- Job: clamp the outer rings of a spindle's rear bearings in their sleeve, carry the encoder's reading head and keep oil mist away from it.
- All z from the rear face of the last outer ring, which is 55 mm outside and free to touch from 50 mm outward.
- Sleeve: bore 55 mm, end face at z 2, four M3 threads at radius 30.75, at 45° and every 90°.
- A 36 mm hub turns inside at 42,000 rpm up to z 9. A 52 mm toothed wheel follows it.
- Reading head: foot at z 8, centred at 45°, covering radius 26 to 36. Two M3 × 14 screws sit 31.5 mm out and 8 mm to each side, and enter 4 mm.
- Three power leads pass outside, nearest surface at radius 37.2.
- Spent oil must leave at 180°, the low side.
- Quantity: 300 yearly.

Clamping comes first: the 54.98 mm spigot is 2.02 mm long in a 2 mm recess, so it presses on the ring before the flange seats. It is ground to suit each sleeve. The piece is turned from 42CrMo4.

The 72 mm flange leaves 1.2 mm to the power leads and 2 mm of metal outside the reading head's threads. Being 6 mm thick, it lets those threads run right through. The four clamping screws are sunk 3.3 mm, because one of them lies under the reading head.

A lip 1.5 mm thick with a 36.6 mm bore runs 0.3 mm clear of the hub. Oil it holds back gathers in the 50 mm bore ahead of it and leaves by a 2.5 mm radial hole at 180°. The lip stops drops but does not keep mist away: the gap round the hub opens 34 mm² and the hole only 4.9 mm², so most of the air that carries oil through the last bearing blows past the lip towards the reading head. A larger hole wouldn't cure that, because it opens into the same room as the head. So the head's designer is asked for a fully potted one that is proof against oil, IP67 with its cable outlet, on the same foot and screws, which the threads here suit. Mist is then kept out of the head but not away from it. That is less than the brief asks, and the lead engineer must decide whether it will do.

The part in build123d (millimetres):

```python
"""Retainer."""

from math import cos, inf, radians, sin, tan
from typing import NamedTuple
from build123d import *

EDGE = 0.4  # chamfer on turned edges
FIT = 0.02
NIP = 0.02  # the spigot is ground to suit, to press on the outer ring before the flange seats


class Step(NamedTuple):
    """One length of a turned face, up to z = to: plain, tapering to d2, or threaded."""
    d: float
    to: float
    edges: tuple = (EDGE, EDGE)
    d2: float = 0
    pitch: float = 0


class Turned(NamedTuple):
    start: float
    outside: list
    inside: list
    grooves: list = []
    recesses: list = []  # grooves in the bore
    reliefs: list = []  # shallow ones with ramps, which let O-rings pass a cross hole


class Holes(NamedTuple):
    """Holes along the axis from the face at z, to the rear if depth is positive. kind: drill, flat, bore, ream, sink or gun."""
    name: str
    places: list
    z: float
    depth: float
    d: float
    kind: str = "drill"
    pitch: float = 0  # tapped to depth, and drilled three pitches further


class Cross(NamedTuple):
    """A radial hole from radius outer down to inner, its mouth tapped to thread_depth or countersunk to sink."""
    angle: float
    z: float
    outer: float
    inner: float
    d: float
    thread: float = 0
    thread_depth: float = 0
    sink: float = 0


def evenly(count, first=0):
    return [first + 360 * k / count for k in range(count)]


def ring(radius, *angles):
    return [(radius * cos(radians(a)), radius * sin(radians(a))) for a in angles]


def offsets(radius, angle, steps):
    """Places given as (outward, sideways) steps from a point on a circle."""
    return [tuple(Vector(radius + u, v).rotate(Axis.Z, angle))[:2] for u, v in steps]


BODY_D = 120
EXHAUST = 180
RAMP = 18


class Bearing(NamedTuple):
    bore: float
    od: float
    width: float
    corner: float
    ball: float
    balls: int
    tight: float  # interference on the shaft, more than the ring grows at top speed


REAR = Bearing(30, 55, 13, 1, 7.25, 15, 0.01)
LABYRINTH_GAP = 0.6
TAIL_D = 36
RETAINER_SCREWS = ring(30.75, *evenly(4, 45))  # M3
RETAINER_D, RETAINER_L, RETAINER_HEAD_DEEP = 72, 8, 3.3
READER = 45
READER_R = 31.5
READER_FEET = [(READER_R, -8), (READER_R, 8)]
READER_SCREWS = offsets(0, READER, READER_FEET)
RETAINER = Turned(-NIP, [Step(REAR.od - FIT, 2, (0.2, 0)), Step(RETAINER_D, RETAINER_L)], [Step(50, 6.5, (0.2, 0)), Step(TAIL_D + LABYRINTH_GAP, RETAINER_L)])
RETAINER_HOLES = [Holes("screw holes", RETAINER_SCREWS, RETAINER_L, -6, 3.4), Holes("counterbores", RETAINER_SCREWS, RETAINER_L, -RETAINER_HEAD_DEEP, 6, "flat"),
                  Holes("M3 for the encoder head", READER_SCREWS, RETAINER_L, -6, 3, pitch=0.5)]
RETAINER_CROSS = [Cross(EXHAUST, 4.8, RETAINER_D / 2, 24, 2.5)]
UP = (Align.CENTER, Align.CENTER, Align.MIN)
TURNED_OVER = Rot(180, 0, 0)


def outline(start, steps, side):
    """(radius, z) along a stepped outside (side 1) or bore (side -1), with its proud corners chamfered."""
    points = []
    for before, step, after in zip([None, *steps], steps, [*steps[1:], None]):
        z, r0, r1 = before.to if before else start, step.d / 2, (step.d2 or step.d) / 2
        slope = (r1 - r0) / (step.to - z)
        rise = side * (r0 - (before.d2 or before.d) / 2) if before else inf
        fall = side * (r1 - after.d / 2) if after else inf
        c0, c1 = (max(0, min(edge, height)) for edge, height in zip(step.edges, (rise, fall)))
        points += [(r0 - side * c0, z), (r0 + slope * c0, z + c0), (r1 - slope * c1, step.to - c1), (r1 - side * c1, step.to)]
    return list(dict.fromkeys((round(r, 4), round(z, 4)) for r, z in points))


def ramped(groove):
    """(radius, z) along a relief in a bore, from 1 below its floor on one ramp to the same on the other."""
    return [(groove.d / 2 - below, groove.z + way * (groove.width / 2 + below / tan(radians(RAMP)))) for way, below in ((-1, 1), (-1, 0), (1, 0), (1, 1))]


def half_section(shape):
    with BuildSketch(Plane.XZ) as sketch:
        Polygon(*outline(shape.start, shape.outside, 1), *outline(shape.start, shape.inside, -1)[::-1], align=None)
        for grooves, side in ((shape.grooves, Align.MIN), (shape.recesses, Align.MAX)):
            for groove in grooves:
                with Locations((groove.d / 2, groove.z)):
                    Rectangle(BODY_D, groove.width, align=(side, Align.CENTER), mode=Mode.SUBTRACT)
        for groove in shape.reliefs:
            Polygon(*ramped(groove), align=None, mode=Mode.SUBTRACT)
    return sketch.sketch


def point_length(d, angle=140):
    return d / 2 / tan(radians(angle / 2))


def twist_drill(d, depth, angle=140):
    Cylinder(d / 2, depth, align=UP, mode=Mode.SUBTRACT)
    with Locations((0, 0, depth)):
        Cone(d / 2, 0, point_length(d, angle), align=UP, mode=Mode.SUBTRACT)


def drill(patterns):
    for holes in patterns:
        depth, way = abs(holes.depth), Rot() if holes.depth > 0 else TURNED_OVER
        with Locations(*[Pos(x, y, holes.z) * way for x, y in holes.places]):
            if holes.kind == "sink":
                Cone(holes.d / 2, 0, depth, align=UP, mode=Mode.SUBTRACT)
            elif holes.kind == "drill" and not holes.pitch:
                twist_drill(holes.d, depth)
            else:
                Cylinder(holes.d / 2, depth, align=UP, mode=Mode.SUBTRACT)
            if holes.pitch:
                twist_drill(core(holes.d, holes.pitch), depth + 3 * holes.pitch)


def core(d, pitch):
    """The stock drill for a thread."""
    return round(d - pitch + 0.001, 1)


def radial(angle, radius, z):
    return Rot(0, 0, angle) * Pos(radius, 0, z) * Rot(0, 90, 0)


def cross_drill(holes):
    for hole in holes:
        with Locations(radial(hole.angle, hole.outer, hole.z) * TURNED_OVER):
            twist_drill(hole.d, hole.outer - hole.inner, 118)
            if hole.thread:
                Cylinder(hole.thread / 2, hole.thread_depth, align=UP, mode=Mode.SUBTRACT)
            if hole.sink:
                Cone(hole.sink / 2, 0, hole.sink / 2, align=UP, mode=Mode.SUBTRACT)


def flats(across, low, high):
    with Locations((0, 0, low)), PolarLocations(across, 2, 90):
        Box(across, 2 * across, high - low, align=UP, mode=Mode.SUBTRACT)


shape = RETAINER
holes = RETAINER_HOLES
cross = RETAINER_CROSS
spanner = None

with BuildPart() as piece:
    revolve(half_section(shape), Axis.Z)
    drill(holes)
    cross_drill(cross)
    if spanner:
        flats(*spanner)

result = piece.part
```
